This part closes the pressure end of a screw compressor's rotor housing and holds the bearings there. Positions in mm from the male rotor's axis (x toward the female, y up), depths from the joint face.
- Female axis: x 56. Axes true to 0.02.
- Rotor necks: 30 and 25, each with an oil groove round it, 4 wide and cut 1.5 into the neck, its middle 7 from the joint face. Bearing stacks, 52 and 47 outside, lie from 14 to 72 deep.
- Cast-iron rotor housing: eight M8 screws, 51 outward of the nearer axis at ±22° and ±65°; 6 mm dowels at (-37, 35) and (93, -35).
- End cover, 72 deep: M6 at (-27, ±23), (83, ±23), (28, ±35.5). A recess in its face, 3 deep, joins both bearing rooms.
- O-rings seal both joints; their grooves are in the rotor housing and the end cover.
- The port follows the given rotor flanks, for a volume ratio of 4.5. Hose: G3/4 at (28, -63). Temperature sensor: G1/8.
- Bearing oil arrives at (-50, 0) and may drain at (74, -12).
- 10 bar, 105 °C. Thrust toward the rotors: at most 1.0 x π / 4 x 69.8² = 3.8 kN.
- 400 a year.

Air has to turn from a shaped port in the joint face down to a hose beside the bearings. That way is curved and closed in, so it is cored, 19 mm wide, in a sand casting. Iron matches the rotor housing, so both grow alike when hot.

Both bearing seats are open to the rear. Seats and necks are bored in one set-up, which holds the rotors' positions, and the bearings slide in from behind. Between the seats 56 - 26 - 23.5 = 6.5 mm of iron remain. The thrust lands on a shoulder 3 mm wide: 3800 / (π x (26² - 23²)) = 8 MPa.

The necks have only 0.08 mm of play all round, to hold back the pressure. A 3 mm cross hole feeds them with oil, which passes on to the bearings; a 6 mm hole drains it from the female side.

One dowel sits in a round hole and sets the position. The other has a slot and only stops rotation, so the two can't fight.

CAD program (FreeCAD, mm):

```python
"""Discharge housing. The joint face is z = 0, and depths run toward -z. UP and DOWN are along z; y is up in the machine."""

import math
import FreeCAD as App
import Part
from FreeCAD import Vector

UP = Vector(0, 0, 1)
DOWN = Vector(0, 0, -1)
LEFT = Vector(-1, 0, 0)
RIGHT = Vector(1, 0, 0)
BOTH = (-1, 1)
DRAFT, CAST_FILLET, DRILL_POINT = 1.5, 3, 140
G18 = (9.73, 0.907)
G34 = (26.44, 1.814)
PORT_L = {G18: 8.5, G34: 16.5}  # full thread of an ISO 1179 port
COARSE = {2: 0.4, 3: 0.5, 4: 0.7, 5: 0.8, 6: 1, 8: 1.25, 10: 1.5}
CLEAR = {3: 3.4, 4: 4.5, 5: 5.5, 6: 6.6, 8: 9, 10: 11}
ROTOR_CENTRES = 56
FLANGE_R = 61
FLANGE_T = 14
FLANGE_BOLT_R = 51
COVER_R = 42
COVER_BOLT_R = 35.5
DISCHARGE_L = 72
REAR_BEARING_Z = -14
SHOULDER = 3
MALE_BEARING, FEMALE_BEARING = (25, 52, 15), (20, 47, 14)  # bore, outside, width: ISO 15 series 02
NECK_STEP = 5
DISCHARGE_PORT = [(22.5, -4.5, 1.6), (24.7, -11.5, 8), (29.3, -18.3, 3), (33.9, -10.5, 8), (35, -4.5, 1.6), (39, -4.5, 1.6), (40.5, -12, 10), (47.5, -20.5, 1.6),
                  (40, -22, 10), (33.5, -27, 2.5), (28, -21.6, 3), (19.5, -22.8, 15), (10.5, -19.5, 1.6), (17, -12, 10), (18.5, -4.5, 1.6)]
PORT_DEPTH, PASSAGE_D, PASSAGE_Y, DISCHARGE_Y, DISCHARGE_BOSS, SENSOR_Z = 8, 19, -28, -63, 42, -33
PORT_SKIN, PORT_ROOM, PORT_ROOM_H = 4, (29, -25, 26, 16, 6), 5  # the cored room behind the port
GALLERY_X = -50
REAR_FEED_Z = -7
REAR_DRAIN_R, REAR_DRAIN_ANGLE = 21.5, -35  # about the female rotor
DOWEL_D, DOWEL_L, DOWEL_ANGLE, DOWEL_SLOT_L = 6, 16, 43.5, 8


def polar(radius, degrees):
    return radius * math.cos(math.radians(degrees)), radius * math.sin(math.radians(degrees))


def rounded_path(points, radii, closed=False):
    """Lines from point to point, with an arc at each corner that has a radius."""
    corners = []
    for k, (p, radius) in enumerate(zip(points, radii)):
        if not radius:
            corners.append((p, None, p))
            continue
        back, on = (points[k - 1] - p).normalize(), (points[(k + 1) % len(points)] - p).normalize()
        half = math.acos(back.dot(on)) / 2
        leg = radius / math.tan(half)
        corners.append((p + back * leg, p + (back + on).normalize() * (radius / math.sin(half) - radius), p + on * leg))
    edges = []
    for k, (start, middle, end) in enumerate(corners):
        if middle is not None:
            edges.append(Part.Arc(start, middle, end).toShape())
        following = corners[(k + 1) % len(corners)][0]
        if (closed or k < len(corners) - 1) and (following - end).Length > 1e-6:
            edges.append(Part.LineSegment(end, following).toShape())
    return Part.Wire(edges)


def outline(points, z=0):
    """A closed outline at a height from (x, y, corner radius)."""
    return rounded_path([Vector(x, y, z) for x, y, _ in points], [p[2] for p in points], closed=True)


def oblong(x, y, width, height, radius, z=0):
    """A rectangle with round corners, or with half circles for ends if the radius is half the height."""
    if 2 * radius < height - 1e-6:
        return outline([(x + a * width / 2, y + b * height / 2, radius) for a, b in ((-1, -1), (1, -1), (1, 1), (-1, 1))], z)
    reach = width / 2 - radius
    left = Part.makeCircle(radius, Vector(x - reach, y, z), UP, 90, 270)
    right = left.rotated(Vector(x, y, z), UP, 180)
    front = Part.LineSegment(Vector(x - reach, y - radius, z), Vector(x + reach, y - radius, z)).toShape()
    back = Part.LineSegment(Vector(x + reach, y + radius, z), Vector(x - reach, y + radius, z)).toShape()
    return Part.Wire([left, front, right, back])


def prism(wire, height):
    return Part.Face(wire).extrude(Vector(0, 0, height))


def revolved(profile):
    """Revolves a closed profile of (r, z) about z."""
    points = [Vector(r, 0, z) for r, z in profile]
    return Part.Face(Part.makePolygon(points + points[:1])).revolve(Vector(0, 0, 0), UP, 360)


def tapered(size, z0, z1):
    """An oblong from z0 to z1, narrowing by a casting's draft."""
    x, y, width, height, radius = size
    inset = abs(z1 - z0) * math.tan(math.radians(DRAFT))
    return Part.makeLoft([oblong(x, y, width, height, radius, z0),
                          oblong(x, y, width - 2 * inset, height - 2 * inset, radius - inset, z1)], True, True)


def drilled(d, depth, mouths, along, end="point", size=0, length=0):
    """Holes at full diameter to a depth; they end in the drill's "point", "flat" or "through"."""
    r = d / 2
    point = r / math.tan(math.radians(DRILL_POINT / 2)) if end == "point" else 0
    wall = [(size / 2, 0), (size / 2, length)] if length else []
    wall += [(r, length), (r, depth)]
    cutter = revolved([(0, 0), *wall, (0, depth + point)])
    turn = App.Rotation(UP, along)
    return [cutter.transformed(App.Placement(mouth, turn).toMatrix()) for mouth in mouths]


def tapped(size, length, mouths, along, depth=None):
    d, pitch = size if isinstance(size, tuple) else (size, COARSE[size])
    return drilled(round(d - pitch + 0.01, 1), depth or length + 3 * pitch, mouths, along, size=d, length=length)


def reamed(d, length, mouths, along):
    return drilled(round(d - 0.2, 1), length + 1.5, mouths, along, size=d, length=length)


def level(z, centres):
    return [Vector(x, y, z) for x, y in centres]


MESH_X = ROTOR_CENTRES / 2
ROTOR_AXES = [(0, MALE_BEARING), (ROTOR_CENTRES, FEMALE_BEARING)]
DOWELS = [(MESH_X + s * (MESH_X + x), s * y) for s in BOTH for x, y in [polar(FLANGE_BOLT_R, -DOWEL_ANGLE)]]
FLANGE_BOLTS = [(MESH_X + s * (MESH_X + x), s * y) for s in BOTH for x, y in (polar(FLANGE_BOLT_R, a) for a in (-65, -22, 22, 65))]
COVER_BOLTS = [(MESH_X + s * (MESH_X + x), s * y) for s in BOTH for x, y in (polar(COVER_BOLT_R, -40), polar(COVER_BOLT_R, 40), (-MESH_X, COVER_BOLT_R))]
GALLERY = [(GALLERY_X, 0)]


def round_both(radius):
    """The size of an oblong round both rotor axes."""
    return MESH_X, 0, ROTOR_CENTRES + 2 * radius, 2 * radius, radius


def bearing_block():
    """A flange on the rotor housing, and the body round both bearings; it parts at the joint face."""
    top = -FLANGE_T - 1.5
    flange = tapered(round_both(FLANGE_R), 0, top)
    body = tapered(round_both(COVER_R + DISCHARGE_L * math.tan(math.radians(DRAFT))), 0, -DISCHARGE_L)
    block = flange.fuse(body).removeSplitter()
    # the foot of the body on the flange
    foot = [e for e in block.Edges if abs(e.CenterOfMass.z - top) < 0.01
            and max(e.BoundBox.YMax, -e.BoundBox.YMin) < (COVER_R + FLANGE_R) / 2]
    return block.makeFillet(CAST_FILLET, foot)


def bearing_seats(end, shoulder, neck_gap):
    """Both bores are open to the far end; a relief keeps the shoulder off the cage."""
    seats = []
    for x, (bore, outside, _) in ROTOR_AXES:
        r, neck, relief = outside / 2, (bore + NECK_STEP) / 2 + neck_gap, shoulder + 2
        seat = revolved([(0, 0), (neck, 0), (neck, relief), (r - SHOULDER, relief), (r - SHOULDER, shoulder), (r, shoulder), (r, end + 1), (r + 1, end), (0, end)])
        seats.append(seat.translated(Vector(x, 0, 0)))
    return seats


def dowel_slot():
    """One pin sets a bearing block in a reamed hole; the other keeps it from turning, in a slot that points at the first."""
    first, second = level(0, DOWELS)
    slot = prism(oblong(0, 0, DOWEL_SLOT_L, DOWEL_D, DOWEL_D / 2), -DOWEL_L / 2 - 1)
    return slot.transformed(App.Placement(second, App.Rotation(RIGHT, second - first)).toMatrix())


REAR_NECK_GAP = 0.08
REAR_FEED = Vector(-FLANGE_R, 0, REAR_FEED_Z)
SENSOR_SEAT = Vector(MESH_X + DISCHARGE_BOSS / 2, DISCHARGE_Y, SENSOR_Z)
REAR_DRAIN = Vector(ROTOR_CENTRES, 0, 0) + Vector(*polar(REAR_DRAIN_R, REAR_DRAIN_ANGLE), 0)
CROSS_GALLERY = drilled(3, FLANGE_R + ROTOR_CENTRES, [REAR_FEED], RIGHT, "through")
DISCHARGE_HOLES = [
    *drilled(CLEAR[8], FLANGE_T + 1.5, level(0, FLANGE_BOLTS), DOWN, "through"),
    *drilled(14, 6, level(-FLANGE_T - 6, FLANGE_BOLTS), UP, "flat"),
    *reamed(DOWEL_D, DOWEL_L / 2 + 1, level(0, DOWELS[:1]), DOWN),
    *tapped(6, 12, level(-DISCHARGE_L, COVER_BOLTS), UP),
    *drilled(4, 2 - REAR_FEED_Z, level(0, GALLERY), DOWN),
    *CROSS_GALLERY,
    *tapped(5, 7, [REAR_FEED], RIGHT, depth=8.5),
    *drilled(6, -REAR_BEARING_Z, [REAR_DRAIN], DOWN),
    *tapped(G34, PORT_L[G34], [Vector(MESH_X, DISCHARGE_Y, -DISCHARGE_L)], UP, depth=21),
    *drilled(18, 3, [SENSOR_SEAT + Vector(3, 0, 0)], LEFT, "flat"),
    *tapped(G18, 9, [SENSOR_SEAT], LEFT, depth=16),
]


def discharge_housing_casting():
    boss = DISCHARGE_BOSS + 5
    casting = bearing_block().fuse(tapered((MESH_X, DISCHARGE_Y + 10, boss, boss + 20, 12), 0, -DISCHARGE_L)).removeSplitter()
    # the corners between the sides of the boss and the bearing block
    corners = []
    for e in casting.Edges:
        c = e.CenterOfMass
        side = boss / 2 + c.z * math.tan(math.radians(DRAFT))
        if abs(abs(c.x - MESH_X) - side) < 0.05 and c.y > DISCHARGE_Y - 5 and -DISCHARGE_L + 1 < c.z < -1:
            corners.append(e)
    return casting.makeFillet(CAST_FILLET, corners)


def discharge_passage(beyond):
    """The cored way from behind the port to the hose."""
    start = Vector(MESH_X, PASSAGE_Y, -PORT_SKIN - 0.5 - PASSAGE_D / 2)
    room = prism(oblong(*PORT_ROOM, -PORT_SKIN - PORT_ROOM_H), PORT_ROOM_H)
    room = room.makeFillet(2.2, [e for e in room.Edges if e.BoundBox.ZLength < 1])
    points = [start, Vector(MESH_X, DISCHARGE_Y, SENSOR_Z + 2), Vector(MESH_X, DISCHARGE_Y, -DISCHARGE_L - beyond)]
    section = Part.Wire(Part.Circle(start, points[1] - start, PASSAGE_D / 2).toShape())
    tube = rounded_path(points, [0, 12, 0]).makePipeShell([section], True, False)
    return room.fuse(tube).fuse(Part.makeSphere(PASSAGE_D / 2 + 0.2, start))


housing = discharge_housing_casting()
housing = housing.cut(discharge_passage(5))
for seat in bearing_seats(-DISCHARGE_L, REAR_BEARING_Z, REAR_NECK_GAP):
    housing = housing.cut(seat)
housing = housing.cut(prism(outline(DISCHARGE_PORT), -PORT_DEPTH))
housing = housing.cut(dowel_slot())
for hole in DISCHARGE_HOLES:
    housing = housing.cut(hole)

result = housing.removeSplitter()
Part.show(result)
```
